- Closes the open end of a robot's main beam, so that dirt stays out and no raw edge shows.
- The beam is hot-finished box section, 300 mm wide and 170 mm high, with 12.5 mm walls and outer corners of 19 mm radius. Its end is sawn square.
- Datum: the middle of the section.
- The section's height may vary by about 1 %.
- No load but knocks; oil mist in the air.
- Must come off with a hand tool.
- Quantity: 80 a year.

A flat cover is enough, laser-cut from 3 mm DC01 and powder coated. It is 300 mm wide, flush with the beam's sides, and 176 mm high, so it stands 3 mm over the top and bottom and hides the sawn edge. Its 8 mm corners cover the beam's rounder ones.

The 12.5 mm walls are thick enough to take M6 threads in their ends, so no bracket is needed inside. Four screws sit on the walls' middle lines, at 92 mm to each side and 78.75 mm above and below the centre. Their holes are 7 mm slots, open to the plate's edge. If a beam comes out taller, its walls and threads lie farther apart, and the slots follow them.

A lower beam sets the slots' depth. At 1 % under size it is 168.3 mm high and its threads lie 77.9 mm from the centre, but slots with their round ends centred on the walls' middle lines would let a screw no nearer than 78.25 mm, and the plate would miss by 0.35 mm at top and bottom. So the slots are cut 1 mm deeper, with their round ends centred at 77.75 mm, and let a screw in to 77.25 mm; they still end over the walls. On a beam of full size this leaves the plate 1.5 mm of play up and down, so it is centred by eye before the screws are tightened.

The part in CadQuery (millimetres):

```python
"""End plate."""

import cadquery as cq

BEAM_W = 300
BEAM_H = 170
BEAM_WALL = 12.5
END_T, END_H, END_R, END_SLOTS, END_SLOT_W = 3, 176, 8, 184, 7
END_SLOT_SPARE = 1  # past the walls' middle lines, for a beam 1 % low

plate = (
    cq.Workplane("XY")
    .box(BEAM_W, END_H, END_T, centered=(True, True, False))
    .edges("|Z")
    .fillet(END_R)
)

slots = (
    cq.Workplane("XY")
    .rarray(END_SLOTS, END_H, 2, 2)
    .slot2D(END_H - BEAM_H + BEAM_WALL + 2 * END_SLOT_SPARE + END_SLOT_W, END_SLOT_W, 90)
    .extrude(END_T)
)

result = plate.cut(slots)
```
